This wheel carries one side of a pool-floor robot and rolls freely under water. Distances run outward along the axle from the wheel's inner face.

- The axle is 41.5 mm above the floor, inside an arch of 44 mm radius.
- A bearing bush, which tapers from 12.88 mm across at its disc to 12.68 mm at its end, is pressed in from the inner side up to 11.5 mm. Its disc, 74.6 mm across and 2 mm thick, shuts the wheel's back.
- The axle bolt's head, 15 mm across, turns free between 11.8 and 15.8 mm.
- A 25 mm hub cap sits at 18 mm. Its two opposite fingers, 5 mm wide, pass at 8.3 to 9.6 mm radius and hook under a ledge at 9 mm. It must come off again with a screwdriver.
- The robot's side ends at 22.5 mm; the wheel should meet a pool wall first.
- Load: 40 N when the robot is set down full of water.
- Wet tiles, chlorine, sun.
- 100,000 a year.

PP suits the job: it resists pool chemicals, is cheap, and is tough enough for knocks on tiles. Plain PP turns brittle in the sun, so the grade must be stabilised against UV and coloured with carbon black. At this volume it is moulded in one piece.

The axle height fixes the diameter at 83 mm. I make the wheel 25.5 mm wide, so it stands 3 mm proud of the robot's side. The mould parts at the crown of the tread, and the 24 shallow grooves on each half run out sideways, so no slides are needed.

Six bent spokes, 4.2 mm wide, join hub and rim and can give a little as the moulding shrinks. If one spoke took all 40 N, its bend of about 4 mm would cause some 5 MPa.

The hub has a 12.6 mm bore for the bush, with the same taper and 0.08 mm tighter than the bush all along, then a 20 mm recess that clears the bolt's head. The floor between them is 2.5 mm thick, with two windows through which the cap's fingers snap. A notch 4 mm wide in the hub's edge lets a screwdriver lift the cap.

The model, in FreeCAD:

```python
"""Large wheel."""

import math

import FreeCAD as App
import Part
from FreeCAD import Vector

SIDES = [0, 180]  # paired pieces repeat by half a turn
WHEEL_R = 41.5
WHEEL_W = 25.5
SPOKES, SPOKE_W, TREAD_GROOVES, TREAD_DOTS = 6, 4.2, 24, 12
SPOKE_LINE = [(7.5, 5.4), (12, 4.2), (18, 2), (25, -1.8), (32, -2.4), (38.5, 0)]
HUB_FLOOR, HUB_TOP, HUB_BORE = 11.5, 18, 20  # floor and top along the axle, from the inner face; diameter of the recess
BUSH_D = 12.6
BUSH_TAPER = 0.1
CAP_D = 25
FINGER_W = 5
FINGER_Y = (8.3, 9.6)
PRY_NOTCH, PRY_ANGLE = (4, 1.2), 49  # width and depth, in the hub between two spokes


def tan(degrees):
    return math.tan(math.radians(degrees))


def turn(shape, angle):
    """A copy of the shape, rotated about z."""
    return shape.rotated(Vector(0, 0, 0), Vector(0, 0, 1), angle)


def polar(shape, count, start_angle=0):
    """Copies of the shape, evenly spaced about z."""
    return [turn(shape, start_angle + k * 360 / count) for k in range(count)]


def post(x, y, root, tip, d, draft=0.6):
    """A round boss or core pin along z: d across at its tip, wider toward its root."""
    height = abs(tip - root)
    return Part.makeCone(d / 2 + height * tan(draft), d / 2, height, Vector(x, y, root), Vector(0, 0, tip - root))


def rib(x0, x1, y0, y1, root, tip, draft=0.6):
    """A wall or core blade along z: x0 to x1 by y0 to y1 at its tip, wider toward its root."""
    more = abs(tip - root) * tan(draft)
    (x0, x1), (y0, y1) = sorted((x0, x1)), sorted((y0, y1))
    wires = []
    for g, z in ((more, root), (0, tip)):
        end = [Vector(x0 - g, y0 - g, z), Vector(x1 + g, y0 - g, z), Vector(x1 + g, y1 + g, z), Vector(x0 - g, y1 + g, z)]
        wires.append(Part.makePolygon(end + end[:1]))
    return Part.makeLoft(wires, True, True)


def turned(points, seam=0):
    """The outline of (r, z) points, turned about z, with its seam at the given angle."""
    outline = [Vector(r, 0, z) for r, z in points]
    face = Part.Face(Part.makePolygon(outline + outline[:1]))
    return turn(face.revolve(Vector(0, 0, 0), Vector(0, 0, 1), 360), seam)


def both(*shapes):
    return [turn(shape, side) for side in SIDES for shape in shapes]


def beside(points, distance):
    """The points of an open line, moved to its right."""
    out = []
    for k, (x, y) in enumerate(points):
        (x0, y0), (x1, y1) = points[max(k - 1, 0)], points[min(k + 1, len(points) - 1)]
        step = distance / math.hypot(x1 - x0, y1 - y0)
        out.append((x + (y1 - y0) * step, y - (x1 - x0) * step))
    return out


def spline(points):
    curve = Part.BSplineCurve()
    curve.interpolate(points)
    return curve.toShape()


def spoke(root, tip):
    wires = []
    for z, w in ((root, SPOKE_W / 2 + 0.1), (tip, SPOKE_W / 2 - 0.1)):
        right = [Vector(x, y, z) for x, y in beside(SPOKE_LINE, w)]
        left = [Vector(x, y, z) for x, y in beside(SPOKE_LINE, -w)]
        wires.append(Part.Wire([
            spline(right),
            Part.LineSegment(right[-1], left[-1]).toShape(),
            spline(left[::-1]),
            Part.LineSegment(left[0], right[0]).toShape(),
        ]))
    return Part.makeLoft(wires, True, True)


def tangent_arc(start, end, tangent):
    """An arc from start to end that leaves start along the tangent."""
    chord = end - start
    along = Vector(chord).normalize()
    halfway = Vector(tangent).normalize() + along
    middle = start + halfway * (chord.Length / 2 / halfway.dot(along))
    return Part.Arc(start, middle, end).toShape()


WHEEL_PARTING = HUB_FLOOR - 2.5


def finger_window():
    """In the hub's floor, for one of the cap's fingers."""
    return rib(-FINGER_W / 2 - 0.25, FINGER_W / 2 + 0.25, FINGER_Y[0] - 0.6, FINGER_Y[1] + 0.08, 1, HUB_FLOOR)


def make_wheel():
    """z runs outward along the axle from the inner face."""
    r, w, mid = WHEEL_R, WHEEL_W, WHEEL_PARTING
    dish = turned([(0, mid - 1), (BUSH_D / 2 + 1, mid - 1), (BUSH_D / 2 + 1, HUB_TOP), (CAP_D / 2 + 0.5, HUB_TOP),
                   (27, w - 2.5), (r - 2, w - 1.2), (r - 2, w), (0, w)], 180)
    spokes = polar(spoke(mid, w - 1).cut(dish), SPOKES)

    points = [Vector(x, 0, z) for x, z in [
        (r - 3.2, w), (r - 4.6, w), (r - 4.8, w - 4), (r - 4.95, mid), (r - 4.2, mid),
        (r - 3.8, 0), (r - 1.5, 0), (r - 0.4, 1.5), (r, mid), (r - 0.5, w - 6)]]
    arc = tangent_arc(points[-1], points[0], Vector(-0.5, 0, w - 6 - mid))
    profile = Part.Face(Part.Wire(Part.makePolygon(points).Edges + [arc]))
    rim = profile.revolve(Vector(0, 0, 0), Vector(0, 0, 1), 360)

    # the hub's seam lies where a spoke and a finger window take it away
    hub = turned([(BUSH_D / 2 + BUSH_TAPER, 2), (BUSH_D / 2 + 2.3, 2), (BUSH_D / 2 + 2.45, mid), (CAP_D / 2 - 0.1, mid),
                  (CAP_D / 2 - 0.3, HUB_TOP), (BUSH_D / 2, HUB_TOP), (BUSH_D / 2, HUB_FLOOR)], 80)
    wheel = rim.fuse([hub] + spokes).removeSplitter()

    b = HUB_BORE / 2  # room for the bolt's head, and seat of the cap
    wheel = wheel.cut(turned([(0, HUB_FLOOR), (b + 0.1, HUB_FLOOR), (b + 0.2, HUB_TOP - 0.5),
                              (b + 0.7, HUB_TOP + 0.1), (0, HUB_TOP + 0.1)], PRY_ANGLE))
    wheel = wheel.cut(both(finger_window()))
    wide, deep = PRY_NOTCH
    notch = rib(b - 1, CAP_D / 2 + 0.5, -wide / 2, wide / 2, HUB_TOP + 0.1, HUB_TOP - deep, 3)
    wheel = wheel.cut(turn(notch, PRY_ANGLE))

    dot = post(r - 2.3, 0, w + 0.5, w - 1.7, 1.2, 5)
    wheel = wheel.cut(polar(dot, TREAD_DOTS, 180 / TREAD_GROOVES))
    groove = rib(r - 0.75, r + 2, -0.6, 0.6, w, mid + 2, 2)
    wheel = wheel.cut(polar(groove, TREAD_GROOVES))
    groove = rib(r - 0.75, r + 2, -0.6, 0.6, -1, mid - 1, 2)
    wheel = wheel.cut(polar(groove, TREAD_GROOVES, 180 / TREAD_GROOVES))
    return wheel


result = make_wheel()
Part.show(result)
```
